Each of the two swinging forks of a robot's gripper hangs in one of these carriers. It bolts up against two beams, whose slots run 110 mm to either side of the middle. The fork's 30 mm shaft lies across them, 160 mm below the beams. It turns in two flange bearings that seat facing outward, 320 mm apart, each with two M14 bolts at 117 mm spacing, and the fork comes in from below with its shaft fitted. The carrier also anchors the opposite fork's air cylinder, which thrusts outward with up to 1.9 kN, at 6 bar, 63 mm below the beams, 34 mm outboard of the shaft and 112 mm off the middle. Two hose bundles, 13 mm thick, pass through the top of one carrier; both carriers are made alike. 600 a year, for dusty halls.

One folded plate can give all the faces: a top against the beams, two legs for the bearings and an outer wall for the cylinder. I use 5 mm S235, laser-cut and bent three times, with no weld between them.

The legs' outer faces are 320 apart. They are 118 wide at the fold and spread to 156 at the bearings, which leaves about 12 of plate beside each bolt hole. A slot 38 wide, open at the bottom, lets the fork rise into place with its shaft already through both legs; the bearings then close it.

The outer wall is 100 deep, so a lug welded into its corner with the top can hold the cylinder's pin close to both plates, and the thrust goes into both.

Four 9 mm holes take the screws into the beams' slots, and two of 25 take the hoses in grommets. The free edges of the legs and the outer wall are broken by 0.4, as hands and hoses pass here. So are the top's inner edge and the ends of the bends: left sharp, that edge alone would put 298 of sharp plate in their way.

The model, in build123d:

```python
"""Hanger, drawn upside down: the top's face against the beams is z = 0, and the legs rise from it. The shaft crosses above x = 0, and the outer wall is toward +x."""

import math
from typing import NamedTuple
from build123d import *

PITCH = {3: 0.5, 4: 0.7, 5: 0.8, 6: 1, 8: 1.25, 10: 1.5, 12: 1.75, 14: 2, 16: 2, 20: 2.5, 32: 1.5}
CENTRE = [(0, 0)]


class Pan(NamedTuple):
    """Folded sheet: outer sizes of its floor with all four sides folded (a side without a flange ends a bend short), and flanges {side in degrees: (edge corners, holes)}."""

    length: float
    width: float
    thickness: float
    radius: float
    flanges: dict
    holes: list
    windows: list = []
    edge: float = 0  # by which the free edges of its floor, bends and flanges are broken


def polar(radius, angle, about=(0, 0)):
    return about[0] + radius * math.cos(math.radians(angle)), about[1] + radius * math.sin(math.radians(angle))


def corner(x, y, radius=0):
    """An outline turns at this point, rounded."""
    return x, y, 0, radius


def oblong(x0, y0, x1, y1, radius=0):
    return [corner(x0, y0, radius), corner(x1, y0, radius), corner(x1, y1, radius), corner(x0, y1, radius)]


def lip(half, height, radius=4):
    """A plain flange of a pan."""
    return [corner(-half, height, radius), corner(half, height, radius)], []


LEAD, SEAL_LEAD = 0.6, 2  # depth of broken edges and of the lead-in at seats and shaft ends, and where an O-ring enters
EDGE_BREAK = 0.4  # on the cut edges of plates and sections that are too large for the tumbler
RAIL_Y = 110
FORK_DROP = 160
UNIT_BOLTS = [(-58.5, 0), (58.5, 0)]
LEG_SIDE = [(19, FORK_DROP - 19, 18), (19, FORK_DROP + 40, 3), (78, FORK_DROP + 40, 20), (78, 135, 15), (59, 110, 15)]
HANGER_LEG = ([*[corner(-x, y, r) for x, y, r in LEG_SIDE[::-1]], *[corner(*c) for c in LEG_SIDE]], [(x, FORK_DROP, 15) for x, _ in UNIT_BOLTS])
HANGER_SCREWS = [(x, y) for x in (-48, 0) for y in (-RAIL_Y, RAIL_Y)]
HOSE_HOLES = [(-18, -50), (-18, 50)]
HOSE_HOLE_D = 25
HANGER = Pan(140, 320, 5, 6, {90: HANGER_LEG, 270: HANGER_LEG, 0: lip(149, 100)}, [(x, y, 9) for x, y in HANGER_SCREWS] + [(x, y, HOSE_HOLE_D) for x, y in HOSE_HOLES], edge=EDGE_BREAK)


def arcs(nodes, inset=0):
    """The arcs of an anticlockwise outline: centre, radius (negative where hollow), heading in, turn. Straights join them."""
    headings = [math.degrees(math.atan2(b[1] - a[1], b[0] - a[0]) + math.asin((a[2] - b[2]) / math.dist(a[:2], b[:2]))) for a, b in zip(nodes, nodes[1:] + nodes[:1])]
    found = []
    for k, (x, y, radius, rounding) in enumerate(nodes):
        heading, centre = headings[k - 1], (x, y)
        turn = (headings[k] - heading) % 360
        if not radius:
            turn = (turn + 180) % 360 - 180
            radius = math.copysign(rounding, turn)
            centre = polar(radius, heading + 90, polar(-radius * math.tan(math.radians(turn / 2)), heading, centre))
        found.append((centre, radius - inset, heading, turn))
    return found


def outline(nodes, inset=0):
    """The face inside an outline of hubs and corners."""
    points = [[polar(radius, heading - 90 + turn * share, centre) for share in (0, 0.5, 1)] for centre, radius, heading, turn in arcs(nodes, inset)]
    edges = []
    for (start, middle, end), following in zip(points, points[1:] + points[:1]):
        if math.dist(start, end) > 1e-4:
            edges.append(Edge.make_three_point_arc(start, middle, end))
        if math.dist(end, following[0]) > 1e-4:
            edges.append(Edge.make_line(end, following[0]))
    return Face(Wire(edges))


def slab(nodes, low, high, plane=Plane.XY, edge=0):
    """An outline extruded between two levels, with rounded edges."""
    with BuildPart() as part:
        extrude(plane.offset(min(low, high)) * outline(nodes), abs(high - low), dir=plane.z_dir)
        if edge:
            ends = part.faces().filter_by(plane).sort_by(Axis(plane.origin, plane.z_dir))
            fillet(ends[0].edges() + ends[-1].edges(), edge)
    return part.part


def spun(points, at=CENTRE, plane=Plane.XY, mode=Mode.ADD):
    """A section of (radius, z) points or corners, revolved."""
    solid = Solid.revolve(Plane.XZ * outline([p if len(p) == 4 else corner(*p) for p in points]), 360, Axis.Z)
    add([plane.location * Pos(x, y) * solid for x, y in at], mode=mode)


def machine(cuts):
    """Takes machined features out of the piece. Threads are plain, with the tap drill running on."""
    for c in cuts.values():
        r, down = c.d / 2, math.copysign(1, c.floor - c.mouth)
        wall = [(r, c.mouth), (r, c.floor)]
        if c.kind in ("rim", "brim"):
            free = LEAD if c.kind == "rim" else -LEAD
            spun([(r - free, c.mouth), (r + free, c.mouth), (r + free, c.floor + down * LEAD)], c.at, c.plane, Mode.SUBTRACT)
            continue
        if c.sealed:
            wall = [(r + SEAL_LEAD * math.tan(math.radians(30)), c.mouth), (r, c.mouth + down * SEAL_LEAD), (r, c.floor)]
        elif c.kind in ("seat", "ream"):
            wall = [(r + LEAD, c.mouth), (r, c.mouth + down * LEAD), (r, c.floor)]
        elif c.kind == "sink":
            wall = [(r, c.mouth), (1, c.mouth + down * (r - 1))]
        elif c.kind == "thread" and not c.through:
            core = r - PITCH[c.d] / 2
            wall += [(core, c.floor), (core, c.floor + down * 3 * PITCH[c.d])]
        point = 0.3 * c.d if c.kind in ("hole", "ream") and not c.through else 0  # the drill's
        spun([(0, c.mouth), *wall, (0, wall[-1][1] + down * point)], c.at, c.plane, Mode.SUBTRACT)


def plate_piece(nodes, thickness, holes=(), cuts={}, windows=(), edge=0):
    with BuildPart() as part:
        with BuildSketch():
            add(outline(nodes))
            for window in windows:
                add(outline(window), mode=Mode.SUBTRACT)
            for x, y, d in holes:
                with Locations((x, y)):
                    Circle(d / 2, mode=Mode.SUBTRACT)
        extrude(amount=thickness)
        if edge:
            sides = part.faces().filter_by(Plane.XY)
            chamfer([cut_edge for side in sides for cut_edge in side.outer_wire().edges()], edge)
        machine(cuts)
    return part.part


def pan_flange(pan, side):
    """The flat of a flange, from the end of its bend outward along y."""
    (edge, holes), bend = pan.flanges[side], pan.radius + pan.thickness
    with BuildPart() as part:
        add(plate_piece([corner(edge[0][0], bend), corner(edge[-1][0], bend), *edge[::-1]], pan.thickness, holes))
        if pan.edge:
            sides = part.faces().filter_by(Plane.XY)
            chamfer([cut_edge for face in sides for cut_edge in face.outer_wire().edges().sort_by(Axis.Y)[1:]], pan.edge)
    return part.part


pan = HANGER

t, bend = pan.thickness, pan.radius + pan.thickness
reach = {side: (pan.width if side % 180 else pan.length) / 2 - bend for side in (0, 90, 180, 270)}
with BuildPart() as part:
    add(plate_piece(oblong(-reach[180], -reach[270], reach[0], reach[90]), t, pan.holes, edge=pan.edge))
    for window in pan.windows:
        add(slab(window, 0, t), mode=Mode.SUBTRACT)
    for side, (edge, _) in pan.flanges.items():
        half, broken = edge[-1][0], pan.edge
        section = [corner(broken - half, 0), corner(half - broken, 0), corner(half, broken), corner(half, t - broken),
                   corner(half - broken, t), corner(broken - half, t), corner(-half, t - broken), corner(-half, broken)]  # the bend's ends are broken too
        root = Plane.YZ.offset(reach[side])
        strip = slab(section, -t, 0, root)  # makes the floor's edge whole again where it runs on into the bend
        fold = Solid.revolve(root * outline(section), 90, Axis((reach[side], 0, bend), (0, -1, 0)))
        flange = Plane.YZ.offset(reach[side] + pan.radius) * pan_flange(pan, side)
        add([Rot(0, 0, side) * strip, Rot(0, 0, side) * fold, Rot(0, 0, side) * flange])

result = part.part
```
